- Job: the one beam that joins the rear floor tube of a mini stepper to its upright post.
- Datum: the rear tube's axis. The tube is 38 mm across and lies crosswise.
- The post is 60 mm across, its axis 320 mm ahead. The beam's centreline starts at the datum and climbs at 24°.
- A pulley hanger of box section, 40 mm wide and 50 mm long, joins the underside, centred 129 mm along the beam.
- Load: with a user on one pedal, the rear tube pushes up with 625 N, 290 mm from the post's face. Nothing should yield at 1.5 times that.
- The hanger brings in 3.4 kN from the pulley when the user stands on both pedals.
- Room: 65 mm between the pedals.
- The neighbours close both ends.
- Indoor use, with sweat; 100,000 a year.

The beam is mainly bent, by 625 N × 290 mm = 181 N·m at the post. A stock box section of S235, 40 × 30 × 1.5 mm, has a section modulus of 1,870 mm³ with its rounded corners, so it carries 97 MPa, or 145 MPa at 1.5 times the load. Its 40 mm width matches the hanger, whose side walls then push straight into the beam's own.

The blank is sawn 322 mm long and milled to fit its neighbours: a 19 mm radius for the rear tube, and a 30 mm radius tilted by 24° for the post. It is then welded at both ends and powder-coated. A 4 mm hole in the underside, 60 mm along, vents the closed hollow. It lies between the rear tube and the hanger, because the load stretches the underside more towards the post: 280 mm along, with 128 MPa at 1.5 times the load. A hole's edge sees about three times that, 385 MPa, where S235 yields at 235 MPa. At 60 mm, the edge sees only 82 MPa.

The corners of the weld at the post are stressed well above the beam itself and need a load test.

CAD program (CadQuery, mm):

```python
"""Spine. It runs along y from the rear tube's axis, coped at both ends."""

from math import cos, radians
import cadquery as cq

WALL = 1.5
BASE = 320
TUBE_D = 38
POST_D = 60
SPINE_W, SPINE_H, SPINE_SLOPE, BOX_R = 40, 30, 24, 3
SPINE_FROM, SPINE_TO, VENT_AT, VENT_D = 12, 334, 60, 4  # along the spine from the rear tube


def box_tube(w, h, y0, y1):
    """Box section along y."""
    plane = cq.Workplane("XZ", origin=(0, y0, 0))
    outer = plane.rect(w, h).extrude(y0 - y1).edges("|Y").fillet(BOX_R)
    inner = (
        plane.rect(w - 2 * WALL, h - 2 * WALL)
        .extrude(y0 - y1)
        .edges("|Y")
        .fillet(BOX_R - WALL)
    )
    return outer.cut(inner)


tube = cq.Workplane("YZ").circle(TUBE_D / 2).extrude(SPINE_W, both=True)
post = (
    cq.Workplane("XY")
    .circle(POST_D / 2)
    .extrude(2 * SPINE_H, both=True)
    .rotate((0, 0, 0), (1, 0, 0), -SPINE_SLOPE)
    .translate((0, BASE / cos(radians(SPINE_SLOPE)), 0))
)
vent = cq.Workplane("XY", origin=(0, VENT_AT, 0)).circle(VENT_D / 2).extrude(-SPINE_H)

result = box_tube(SPINE_W, SPINE_H, SPINE_FROM, SPINE_TO).cut(tube).cut(post).cut(vent)
```
